Fixed in a 9 mm thick sintered arm with a 6 mm hole, this pin carries a cam roller on one side and limits a spring-loaded lever on the other. Take the arm's roller-side face as datum: the roller, 6.6 mm wide with a 7.1 mm bore, runs next to it, and a side plate stands 9 mm away; in the other direction the lever's cheek, with a slot 5.8 mm wide, lies from 13 to 15 mm. With the spring at its hardest setting, the roller loads the pin with 480 N in normal running and the cheek with up to 380 N, not both in full at once. A year's build takes 12,000.

One pin does both jobs if its diameters fall from one end to the other, so that it goes in from the roller's side. I head it from 7 mm C10C wire.

The journal is 7 mm in diameter and 7.0 mm long, which gives the roller 0.4 mm of side play. A head of 9 mm, only 1.2 mm thick, keeps the roller on and stays 0.8 mm off the side plate.

The shank is knurled to 6.05 mm over the arm's full 9 mm and pressed into the 6 mm hole. The journal's shoulder stops it at the right depth. Bending there is 480 × 3.5 / 21 mm³ = 80 MPa.

The tail narrows to 5 mm and ends 1 mm past the cheek. Where it reaches 5 mm it sees 380 × 3.5 / 12.3 mm³ = 108 MPa.

CAD program (FreeCAD, mm):

```python
"""Follower pin, along z from head to tail. The head's underside lies at z = 0, and the arm's roller-side face at z = 7."""

import FreeCAD as App
import Part
from FreeCAD import Vector

END_CHAMFER = 0.5
LEVER_W = 21
ARM_T = 9
ROLLER_W = 6.6
FOLLOWER_HEAD = (9, 1.2)
JOURNAL_D = 7
FOLLOWER_HOLE = 6
FOLLOWER_PRESS = 0.05  # over a knurl
FOLLOWER_TAIL_D = 5
SIDE_PLAY = 0.2
PIN_END = 1
JOURNAL_L = ROLLER_W + 2 * SIDE_PLAY


def chamfered_end(d, z, c=END_CHAMFER):
    return [(d / 2, z - c), (d / 2 - c, z), (0, z)]


def headed(d, h):
    return [(0, -h), (d / 2 - 0.3, -h), (d / 2, 0.3 - h), (d / 2, 0)]


FOLLOWER_SHANK = (JOURNAL_L, JOURNAL_L + ARM_T)
FOLLOWER_PIN_PROFILE = [
    *headed(*FOLLOWER_HEAD), (JOURNAL_D / 2, 0), (JOURNAL_D / 2, JOURNAL_L), *[((FOLLOWER_HOLE + FOLLOWER_PRESS) / 2, z) for z in FOLLOWER_SHANK],
    (FOLLOWER_TAIL_D / 2, FOLLOWER_SHANK[1] + 1.5), *chamfered_end(FOLLOWER_TAIL_D, JOURNAL_L + (ARM_T + LEVER_W) / 2 + PIN_END),
]
profile = FOLLOWER_PIN_PROFILE

points = [Vector(r, 0, z) for r, z in profile]
piece = Part.Face(Part.makePolygon(points + points[:1])).revolve(Vector(0, 0, 0), Vector(0, 0, 1), 360)

result = piece
Part.show(result)
```
